This part houses the right wheel's gears and is also the wheel's swinging arm. It turns 26 degrees about the motor's axis. Datum: that axis and the motor's mounting face; "outward" is away from the motor.

- Motor: can 24.4 mm, boss 6 mm, two M2 screws 8.5 mm either side.
- Gears: four steps of 14.7 mm in line to the wheel's axle. Wheels are 22.8 mm over the tips; their teeth reach 18 mm outward, and the last one's hub 18.4 mm. Three 2 mm pins carry them.
- Axle bush: 8 mm outside, 5 long. Peak torque is 0.6 N m.
- The tyre, 68 by 17 mm, runs on the motor's side, 0.7 mm from the mounting plane.
- Pivot: a 29.0 mm bore in a wall that lies 19.2 to 21.7 mm behind the mounting face.
- A spring pulls with 14 N toward the axle, 34 mm above the axis and 17.4 mm outward.
- The well's roof, 15.85 mm above the axis, is the upper stop.
- A slot in the roof lets the spring's lug through. The slot's edge, 13.4 mm from the axis toward the axle and 18.35 mm above it, is the lower stop. There the lug also presses the drop switch, 21 mm above the axis.
- A cover shuts the gears in from outside. Its four 2.2 mm thread-forming screws stand 22 and 51.5 mm from the axis toward the axle, 12.5 mm above and below. It holds the pins' outer ends, the axle's second bush and the arm's second pivot.
- 50,000 a year.

One ABS moulding does both jobs: an open gear tray with a sleeve round the motor. The tray has a 2 mm floor and 1.7 mm walls and is 18.6 mm deep, which clears the wheels' teeth by 0.6 mm and the last wheel's hub by 0.2 mm. Posts in it carry the three pins, and an 11 mm boss holds the axle's bush. Four corner bosses take the cover's screws, and the upper ones meet the roof as the stop.

The sleeve is 29.1 mm across at the tray and 22.3 mm long. Its draft brings it to 28.7 mm in the pivot's bore, which leaves 0.3 mm of play. A rib beside it stops 0.45 mm short of the wall and limits side play.

The spring's lug is 2.4 mm thick, 8 mm wide at its tip and 12.5 mm at its root. There the moment is 14 × 20.6 = 288 N mm and the section modulus 2.4 × 12.5² / 6 = 62.5 mm³, which gives 4.6 MPa, well within ABS. The lug's straight edge, toward the axle, meets the roof's slot as the lower stop.

Tray and sleeve open in opposite directions, so the mould needs no slides.

The model, in build123d:

```python
"""Right wheel case. z = 0 is the motor's mounting face, z points outward and x toward the axle; in the result y points down."""

import math
from build123d import *

WALL = 2.5
THIN = 2.0
DRAFT = 0.6
PRESS = 0.04  # on the diameter under a knurl; the knurl stands 0.1 higher and is not drawn
PLAY = 0.2  # running clearance between mouldings
BIG, SMALL = 2.9, 2.2  # thread-forming screws
PILOT = {BIG: 2.3, SMALL: 1.7}
CLEAR = {BIG: 3.2, SMALL: 2.4}
BOSS = {BIG: 6.0, SMALL: 4.8}
PIN = 2.0  # dowel pins and locating pegs
SEAM = 21
MODULE = 0.6
PINION = 13
GEAR = 36
FACE, STAGE, FIRST = 3.5, 4.0, 2.5  # tooth width, step from stage to stage, height of the first stage
CASE_R = 13.9
CASE_WALL = 1.7
JOURNAL = 5
SEAT = 4
BUSH = {JOURNAL: (8, 5), SEAT: (7, 3)}
MOTORS = {300: (24.4, 12.3, 6, 1.2, 2.0, 8, 8.5, 2), 370: (24.4, 30.8, 6, 1.2, 2.0, 8, 8.5, 2), 385: (27.7, 37.8, 10, 2, 2.3, 10, 8, 2.5)}  # can, length, boss, its height, shaft, its length, screws' radius, thread
WHEEL_TRAIN = dict(turns=(0, 0, 0, 0), teeth=(PINION,) * 4, motor=370, screws=[(x, y) for x in (22, 51.5) for y in (12.5, -12.5)])
ARM_Y = 124.2
SLEEVE_R = 14.55
WELL_Y = (105, 147)
LUG_R = 34
LUG_W = 8


def sin(angle):
    return math.sin(math.radians(angle))


def cos(angle):
    return math.cos(math.radians(angle))


def tan(angle):
    return math.tan(math.radians(angle))


def polar(r, angle, about=(0, 0)):
    return about[0] + r * cos(angle), about[1] + r * sin(angle)


def both(x, y):
    """A place and its mirror image across the middle."""
    return [(x, y), (x, -y)]


def polygon(points, radius=0):
    """A face through the points, facing +z; a third number is that corner's own radius."""
    if sum(a[0] * b[1] - b[0] * a[1] for a, b in zip(points, [*points[1:], points[0]])) < 0:
        points = points[::-1]
    face = Face(Wire.make_polygon([p[:2] for p in points]))
    for p in points:
        if r := p[2] if len(p) > 2 else radius:
            face = face.fillet_2d(r, [face.vertices().sort_by_distance((*p[:2], 0))[0]])
    return face


def rect(xs, ys, radius=0, grow=0):
    (x0, x1), (y0, y1) = sorted(xs), sorted(ys)
    return polygon([(x0 - grow, y0 - grow), (x1 + grow, y0 - grow), (x1 + grow, y1 + grow), (x0 - grow, y1 + grow)], radius and radius + grow)


def about(middle, half):
    return middle - half, middle + half


def hull(circles, grow=0):
    """The face inside a taut band round circles (x, y, radius)."""
    circles = [(x, y, r + grow) for x, y, r in circles]
    outer = [max(circles, key=lambda c: c[0] * cos(a + 0.3) + c[1] * sin(a + 0.3) + c[2]) for a in range(360)]
    ring = [c for c, before in zip(outer, outer[-1:] + outer) if c != before]
    pairs = list(zip(ring, ring[1:] + ring[:1]))
    normals = [math.degrees(math.atan2(b[1] - a[1], b[0] - a[0]) - math.acos((a[2] - b[2]) / math.dist(a[:2], b[:2]))) for a, b in pairs]
    edges = []
    for (a, b), start, end in zip(pairs, normals[-1:] + normals, normals):
        edges += [Edge.make_three_point_arc(*(polar(a[2], start + (end - start) % 360 * t, a) for t in (0, 0.5, 1))), Edge.make_line(polar(a[2], end, a), polar(b[2], end, b))]
    return Face(Wire(edges))


def prism(face, z0, z1, draft=DRAFT):
    """The face at z0, extruded to z1, narrowing by the draft (widening, if that is negative)."""
    way = (0, 0, 1 if z1 > z0 else -1)
    solid = Solid.extrude(face.face().moved(Pos(0, 0, z0)), (0, 0, z1 - z0))
    if not draft:
        return solid
    return solid.draft([f for f in solid.faces() if abs(f.normal_at().Z) < 0.5], Plane((0, 0, z0), z_dir=way), draft)


def rod(at, d, z0, z1, draft=0):
    """A round pin or hole of diameter d at z0."""
    plane, length = Plane((*at, z0), x_dir=(1, 0, 0), z_dir=(0, 0, z1 - z0)), abs(z1 - z0)
    return Solid.make_cone(d / 2, d / 2 - length * tan(draft), length, plane) if draft else Solid.make_cylinder(d / 2, length, plane)


def rods(places, d, z0, z1, draft=0):
    return [rod(at, d, z0, z1, draft) for at in places]


def bore(at, d, z0, z1):
    """A moulded hole, d across at z1 and open toward z0."""
    return rod(at, d, z1, z0, -DRAFT)


def seat(at, d, z0, z1):
    """A moulded press seat for a part of diameter d, open toward z0."""
    return rod(at, d - PRESS + abs(z1 - z0) * tan(DRAFT), z0, z1, DRAFT)


def spun(profile, start=0, end=360, at=(0, 0)):
    """A profile of (radius, z) points, revolved about z."""
    return Pos(*at) * Rot(0, 0, start) * Solid.revolve(Plane.XZ * polygon(profile), end - start, Axis.Z)


def rib(a, b, z0, z1, t=1.6):
    """A drafted rib from a to b, t thick at its free edge z1."""
    turn = math.degrees(math.atan2(b[1] - a[1], b[0] - a[0]))
    return Pos(*a) * Rot(0, 0, turn) * prism(rect((0, math.dist(a, b)), about(0, t / 2)), z1, z0, -DRAFT)


def cut(*solids):
    add(list(solids), mode=Mode.SUBTRACT)


def pilots(places, z0, z1, screw=BIG):
    """Pilot holes that open at z0, with a lead-in."""
    way, r = math.copysign(1, z1 - z0), PILOT[screw] / 2 + 0.03
    cut(*(spun([(0, z0), (r + 0.3, z0), (r, z0 + way * 0.4), (r - lean(z1, z0), z1), (0, z1)], at=at) for at in places))


def bosses(places, z0, z1, screw=BIG, floor=None):
    """Screw bosses from their root z0 to z1, cored down to the root."""
    way = 1 if z1 > z0 else -1
    add(rods(places, BOSS[screw], z1, z0 - way * 0.3, -DRAFT))
    pilots(places, z1, z0 if floor is None else floor, screw)


def lean(z, start=SEAM):
    """What the draft has taken off a wall between start and z."""
    return abs(z - start) * tan(DRAFT)


def layout(train):
    """Each axis of a gear train from the motor on: its place, its gear's height, and the turn that meshes its teeth."""
    axes, level = [((0, 0), FIRST, 0)], FIRST
    for k, (way, driver) in enumerate(zip(train["turns"], train["teeth"])):
        at, _, turn = axes[-1]
        level += STAGE if k and driver == PINION else 0
        axes.append((polar(MODULE * (driver + GEAR) / 2, way, at), level, way + 180 + 180 / GEAR + (way - turn) * driver / GEAR))
    return axes


def depth(train):
    """From the motor's face to the inside of the cover."""
    return layout(train)[-1][1] + FACE + 0.6


def case_outline(train, grow=0):
    return hull([(0, 0, CASE_R + 0.9)] + [(*at, CASE_R) for at, _, _ in layout(train)[1:]] + [(*at, 3.3) for at in train["screws"] + train.get("bolts", [])], grow)


def case_rings(train):
    """Motor screws, gear pins and the output axis."""
    axes = layout(train)
    return both(0, MOTORS[train["motor"]][6]), axes[1:-1], axes[-1][0]


def gear_case(train, bush):
    """An open tray: the motor bolts to its floor, and pins and a bush carry the gears."""
    motor, top = MOTORS[train["motor"]], depth(train)
    screws, pins, out = case_rings(train)
    add(prism(case_outline(train), top, 0))
    cut(prism(case_outline(train, -CASE_WALL), top, THIN))
    add([rod(at, 4.4, level - 0.15, 1, -DRAFT) for at, level, _ in pins])
    add(rod(out, BUSH[bush][0] + 3, 0.8 + BUSH[bush][1], 1, -DRAFT))
    bosses(train["screws"], THIN, top, SMALL)
    cut(rod((0, 0), motor[2] + 0.1, 0, THIN), *rods(screws, motor[7] + 0.3, 0, THIN), rod(out, bush + 1, 0, 1))
    cut(seat(out, BUSH[bush][0], 0.8 + BUSH[bush][1], 0.8), *(bore(at, PIN + 0.03, top, 0.7) for at, _, _ in pins))
    for at in train.get("bolts", []):
        add(rod(at, BOSS[SMALL], top, 1, -DRAFT))
        cut(bore(at, CLEAR[SMALL], top, 0))


def make_left_wheel_case():
    """The gear case is the swinging arm: it turns on the sleeve round its motor."""
    with BuildPart() as p:
        gear_case(WHEEL_TRAIN, JOURNAL)
        end, top = WELL_Y[0] - WALL - ARM_Y - 0.6, depth(WHEEL_TRAIN)
        add([rod((0, 0), 2 * SLEEVE_R, 0, end, DRAFT), rib((13, 0), (18, 0), 0, WELL_Y[0] + 0.45 - ARM_Y, 1.6)])
        cut(bore((0, 0), MOTORS[370][0] + PLAY, end, 0))
        add(prism(polygon([(-LUG_W - 1, 10.5), (-LUG_W / 2, 13.4), (LUG_W / 2, 13.4), (LUG_W / 2, LUG_R + 3.5, 1), (-LUG_W / 2, LUG_R + 3.5, 3)]), top - 2.4, top, 0))
        cut(rod((1, LUG_R), 2.2, top - 3, top))
    return p.part


result = mirror(make_left_wheel_case(), Plane.XZ)
```
